One person rolls a 60 kg equipment cabinet on castors by a fixed handle on its right wall, pushing or pulling square to that wall with up to 200 N. The handle stands 17 mm off the wall, measured to its axis, in four plastic collars that fit round the tube, each held by an M6 bolt through collar, tube and wall. The bolts are at y 200 and 422, measured from the cabinet's front, and at heights of 320 and 510 mm above the cabinet's underside, which is itself 72 mm above the ground. The hand should find a rubber sleeve 130 mm long at 750 to 850 mm above the ground; the cabinet lives outdoors, and 80 handles a year are needed.

A single hoop of stainless tube does it, with two bends and no welds, and it needs no paint that hands would wear off. The legs are 222 mm apart, straight over the bolts. With bends of 45 mm radius the top keeps 132 mm straight, just enough for the sleeve. Its axis lies at 708 mm on the cabinet, so the hand is 780 mm above the ground.

The weakest place is the upper bolt hole. Each leg takes 100 N at 198 mm, 20 N m. The 6.5 mm hole cuts the tube where bending stresses it most, which leaves a section modulus of about 280 mm³ in 22 x 1.5 mm tube. That gives some 71 MPa, about a third of the yield strength. The legs run on 30 mm below the lower bolts, so those holes keep clear of the ends.

The part in build123d (millimetres):

```python
"""Trolley handle: x from the tube's axis, y from the middle between the legs, which is 311 behind the cabinet's front, and z from the cabinet's underside."""

from build123d import *

TROLLEY_Y = 311
TROLLEY_HALF = 111
TROLLEY_D = 22
TROLLEY_WALL = 1.5
TROLLEY_RADIUS = 45
TROLLEY_BOTTOM, TROLLEY_TOP, TROLLEY_BOLT_ZS = 290, 708, (320, 510)
ADD, CUT = Mode.ADD, Mode.SUBTRACT
AXES = {"x": (1, 0, 0), "y": (0, 1, 0), "z": (0, 0, 1)}
ORIGIN = [(0, 0)]


def shifted(spots, by):
    return [(u + by[0], v + by[1]) for u, v in spots]


def prism(sketch, a, b, axis="z", mode=ADD):
    """Extrudes a sketch from a to b along an axis; its two coordinates are the other axes, in the order x, y, z."""
    plane = {"x": Plane.YZ.offset(a), "y": Plane.XZ.offset(-a), "z": Plane.XY.offset(a)}[axis]
    extrude(plane * sketch, amount=b - a, dir=AXES[axis], mode=mode)


def boss(d, a, b, axis="z", at=ORIGIN, mode=ADD):
    with BuildSketch() as circles:
        with Locations(*at):
            Circle(d / 2)
    prism(circles.sketch, a, b, axis, mode)


def bore(d, a, b, axis="z", at=ORIGIN):
    boss(d, a, b, axis, at, CUT)


def tube_along(path, d, wall=0, mode=ADD):
    with BuildSketch(Plane(path @ 0, z_dir=path % 0)) as ring:
        Circle(d / 2)
        if wall:
            Circle(d / 2 - wall, mode=CUT)
    sweep(ring.sketch, path, mode=mode)


TROLLEY_BOLTS = [(TROLLEY_Y + way * TROLLEY_HALF, z) for way in (-1, 1) for z in TROLLEY_BOLT_ZS]

with BuildPart() as handle:
    with BuildLine(Plane.YZ) as path:
        FilletPolyline((-TROLLEY_HALF, TROLLEY_BOTTOM), (-TROLLEY_HALF, TROLLEY_TOP), (TROLLEY_HALF, TROLLEY_TOP), (TROLLEY_HALF, TROLLEY_BOTTOM), radius=TROLLEY_RADIUS)
    tube_along(path.wire(), TROLLEY_D, TROLLEY_WALL)
    bore(6.5, -12, 12, "x", shifted(TROLLEY_BOLTS, (-TROLLEY_Y, 0)))

result = handle.part
```
